This closes the front of a welding positioner's drive bay, under the tilting table. From the tilt axis (x forward, y left, h up): two rails stand at y = ±575, from h = −1275 to −1015. Above them the side walls' flanges have their faces at x = −490 up to h = −821, then lean forward at 51 degrees; the right wall, with its inner face at y = −585, has no flange on the first 367 mm of that slope. A cross tie runs from wall to wall with its front at x = −505. On it lies a spatter shield, from y = −360 to 574, which comes from behind at h = −665 and ends at x = −380; keep the gap below it small, against sparks. A toothed quadrant sweeps a 672 mm radius about the axis. An M16 stud for 600 A of weld return passes through at y = 50, h = −900 in insulating bushes with 23.5 mm necks. An off-centre load racks the body with 6.4 kN of vertical shear here. Make 25 a year.

The plate has two jobs: keep spatter off the drives, and keep the body square. For the second, 6 mm is ample: 6,400 N over 450 × 6 mm is 2.4 MPa. The thickness is there for welding to heavy rails and for taking knocks.

It is 1,150 mm wide, to fill the space between the rails, and runs from their feet to the knee. There it bends 39 degrees and follows the left wall's flange forward in a 180 mm lip, whose right edge stands 10 mm off the bare wall. The lip ends about 10 mm below the shield's edge and in line with it, so only a narrow gap is left for sparks under the shield. Its end is still about 775 mm from the tilt axis, some 100 mm clear of the quadrant.

The shield stops 225 mm short of the right wall. There the lip alone would leave a slot 125 mm wide open to sparks, between its end and the tie, so a strip of 2 mm mild steel, 244 × 125 mm, bridges it. The strip reaches 20 mm under the shield, 11 mm below it, and stands 1 mm off tie and wall. It is welded to the lip on the bench, and to tie and wall once the plate is in place, which closes both joints.

The stud gets a plain 24 mm hole, which leaves the bushes' necks 0.5 mm of play on the diameter. S355 sheet, laser-cut with its hole, bent once with a 10 mm inside radius, welded in and painted all over: the bushes insulate the stud, so its place needs no bare steel.

CAD program (FreeCAD, mm):

```python
"""Front plate, lying on its rear face; its closing strip reaches 8 below that.

x runs up from the rails' feet, y to the machine's right, and z forward. The origin is the brief's x = -496, y = 0, h = -1275.
"""

import FreeCAD as App
import Part
from FreeCAD import Vector
from math import cos, radians, sin, tan

SHIM = 1  # under the tilt bearings' pedestals; pad, shim and pedestal together place the sloping flanges, and so the knee


def polar(r, angle, about=(0, 0)):
    return about[0] + r * cos(radians(angle)), about[1] + r * sin(radians(angle))


def meet(p, a, q, b):
    """Where the line through p at the angle a crosses the line through q at the angle b."""
    run = ((q[0] - p[0]) * sin(radians(b)) - (q[1] - p[1]) * cos(radians(b))) / sin(radians(b - a))
    return polar(run, a, p)


FLANGE_Y = 575
RAIL, RAIL_TOP = (260, 75, 12), -1015
PAD, PAD_SLOPE, PEDESTAL_H = (300, 85, 20), 45, 104
PAD_MID = polar(PEDESTAL_H + SHIM + PAD[2], 180 + PAD_SLOPE)
CHIN = polar(PAD[0] / 2, PAD_SLOPE - 90, PAD_MID)
NOSE_SLOPE = 51
FRONT_X = -490
KNEE = meet(CHIN, NOSE_SLOPE, (FRONT_X, 0), 90)
FRONT_T, FRONT_R, FRONT_LIP = 6, 10, 180  # front plate
STUD_Y, STUD_H, STUD_HOLE = 50, -900, 24  # M16 weld return stud
STRIP = (2, 244, 125)  # thickness, width and reach of the sheet that closes the slot between lip and tie, right of the shield
STRIP_X, STRIP_Y, STRIP_H = -504, -340, -678  # its rear edge, left edge and lower face, in the brief's directions; 1 off tie and wall for the welds


def line(p, q):
    return Part.LineSegment(Vector(p[0], 0, p[1]), Vector(q[0], 0, q[1])).toShape()


def arc(r, start, angle, centre):
    points = [polar(r, start + angle * k / 2, centre) for k in range(3)]
    return Part.Arc(*(Vector(x, 0, z) for x, z in points)).toShape()


def bent(steps, thickness, start=(0, 0)):
    """The section of a strip that runs along x and folds up: steps are straights, or bends (angle, inside radius)."""
    here, way = start, 0
    lower, upper = [], []  # the lower side runs out from the start, the upper side back to it
    for step in steps:
        if isinstance(step, tuple):
            angle, inside = step
            centre = polar(inside + thickness, way + 90, here)
            lower = lower + [arc(inside + thickness, way - 90, angle, centre)]
            upper = [arc(inside, way - 90 + angle, -angle, centre)] + upper
            way += angle
            here = polar(inside + thickness, way - 90, centre)
        else:
            there = polar(step, way, here)
            lower = lower + [line(here, there)]
            upper = [line(polar(thickness, way + 90, there), polar(thickness, way + 90, here))] + upper
            here = there
    end = line(here, polar(thickness, way + 90, here))
    return Part.Face(Part.Wire(lower + [end] + upper + [line(polar(thickness, 90, start), start)]))


def setback(angle, outside):
    """From a bend's start to the corner of the faces that have the given radius; here these are the inner ones."""
    return outside * tan(radians(angle / 2))


KNEE_BEND = 90 - NOSE_SLOPE
FRONT_PLATE = [KNEE[1] - RAIL_TOP + RAIL[0] - setback(KNEE_BEND, FRONT_R), (KNEE_BEND, FRONT_R), FRONT_LIP]
STUD_AT = (STUD_H - RAIL_TOP + RAIL[0], -STUD_Y)
STRIP_AT = (STRIP_H - RAIL_TOP + RAIL[0], -STRIP_Y, STRIP_X - FRONT_X + FRONT_T)

section = bent(FRONT_PLATE, FRONT_T).translated(Vector(0, -FLANGE_Y, 0))
piece = section.extrude(Vector(0, 2 * FLANGE_Y, 0))
piece = piece.cut(Part.makeCylinder(STUD_HOLE / 2, 4 * FRONT_T, Vector(*STUD_AT, -2 * FRONT_T)))
piece = piece.fuse(Part.makeBox(*STRIP, Vector(*STRIP_AT)))  # its front edge runs into the lip, where it is welded

result = piece.removeSplitter()
Part.show(result)
```
